Inside the driven knee of a lifting suit, a flat motor turns the input of a reduction gear. Design the shaft between them.

Datum: the gear input's face that points away from the motor, z toward the motor.

- Gear input: 14 mm bore, z = 0 to 9, widened to 15.2 mm from z = 8.4 on; driven by a 4 × 4 × 8 key and held by a 14 × 1 circlip.
- Ball bearings 15 × 24 × 5 at z = 9 to 14 and 30.5 to 35.5; inner rings 17.9 mm across.
- Magnet ring, 30 mm bore, z = 17.5 to 27.5, to be bonded on and located endwise.
- Encoder disc, 10 mm bore, z = 37.5 to 40.5.
- A 6 mm rod from the knee's output passes through the middle and turns at another speed.
- Free room from z = −7 to 40.9.
- 5,000 rpm, 1.6 N m at peak, in grease at the gear's end.
- Ten a year.

The rod through the middle makes this a hollow shaft, and everything on it has to run true at 5,000 rpm. I turn it from 42CrMo4 with both 15 mm bearing seats finished in one chucking, and mill the keyway.

The bore is 6.8 mm, which leaves 0.4 mm round the rod. Under the 2.5 mm deep keyway that leaves only 1.1 mm of wall. The torque is small: 1.6 N m at a radius of 7 mm is about 230 N on the key.

The collars beside the bearings are 17.5 mm across, so they touch only the 17.9 mm inner rings. A thin 34 mm flange locates the magnet ring endwise, and its seat is turned to 29.96 mm to leave room for adhesive. From there the diameters step down toward both ends, so each part slides on from its own side. The shaft runs from z = −2.5, just past the circlip's groove, to 40.5.

The part in FreeCAD (millimetres):

```python
"""Rotor shaft. z runs toward the motor, as in the brief, but the brief's z = 0 lies at z = 35.5 (WAVE_Z) here."""

import FreeCAD as App
import Part
from FreeCAD import Vector

SLIP = 0.04
UP = Vector(0, 0, 1)
OUT = Vector(1, 0, 0)
MOTOR_BEARING_Z = (44.5, 66)
ROTOR = (30, 52, 53, 63)
KEY, KEY_Z, WAVE_Z = (4, 8), 40, 35.5
SHAFT_OUT = [(13.99, 33, 34.4), (13.4, 34.4, WAVE_Z), (13.99, WAVE_Z, MOTOR_BEARING_Z[0] - 0.3), (15, MOTOR_BEARING_Z[0] - 0.3, 49.5), (17.5, 49.5, 51.5), (34, 51.5, ROTOR[2]),
             (ROTOR[0] - SLIP, ROTOR[2], ROTOR[3]), (17.5, ROTOR[3], MOTOR_BEARING_Z[1]), (15, MOTOR_BEARING_Z[1], 73), (10 - SLIP, 73, 76)]
SHAFT_IN = [(6.8, 33, 76)]


def spun(outline):
    points = [Vector(r, 0, z) for r, z in outline]
    return Part.Face(Part.makePolygon(points + points[:1])).revolve(Vector(0, 0, 0), UP, 360)


def flank(steps, sense, lead):
    """(r, z) along a stack of (diameter, from, to), with its outside corners broken; sense is 1 for a shaft, -1 for a bore."""
    line = []
    for k, (d, z0, z1) in enumerate(steps):
        for z, inward, other in ((z0, 1, k - 1), (z1, -1, k + 1)):
            drop = sense * (d - steps[other][0]) / 2 if 0 <= other < len(steps) else 2 * lead
            edge = min(lead, (z1 - z0) / 3) if drop >= 2 * lead else 0
            line += [(d / 2 - sense * edge, z), (d / 2, z + inward * edge)][::inward] if edge else [(d / 2, z)]
    return line


def turned(outside, inside=None, lead=0.4):
    """A turned body about z."""
    bore = flank(inside, -1, lead) if inside else [(0, outside[0][1]), (0, outside[-1][2])]
    return spun(flank(outside, 1, lead) + bore[::-1])


def slot(x, z, length, width):
    """Face of a slot along z, in the plane at x."""
    r = width / 2
    low, high = z - length / 2 + r, z + length / 2 - r
    return Part.Face(Part.Wire([
        Part.LineSegment(Vector(x, r, low), Vector(x, r, high)).toShape(),
        Part.Arc(Vector(x, r, high), Vector(x, 0, high + r), Vector(x, -r, high)).toShape(),
        Part.LineSegment(Vector(x, -r, high), Vector(x, -r, low)).toShape(),
        Part.Arc(Vector(x, -r, low), Vector(x, 0, low - r), Vector(x, r, low)).toShape(),
    ]))


shaft = turned(SHAFT_OUT, SHAFT_IN, 0.3)
keyway = slot(4.5, KEY_Z, KEY[1], KEY[0]).extrude(OUT * 3)  # DIN 6885 keyway
shaft = shaft.cut(keyway)

result = shaft
Part.show(result)
```
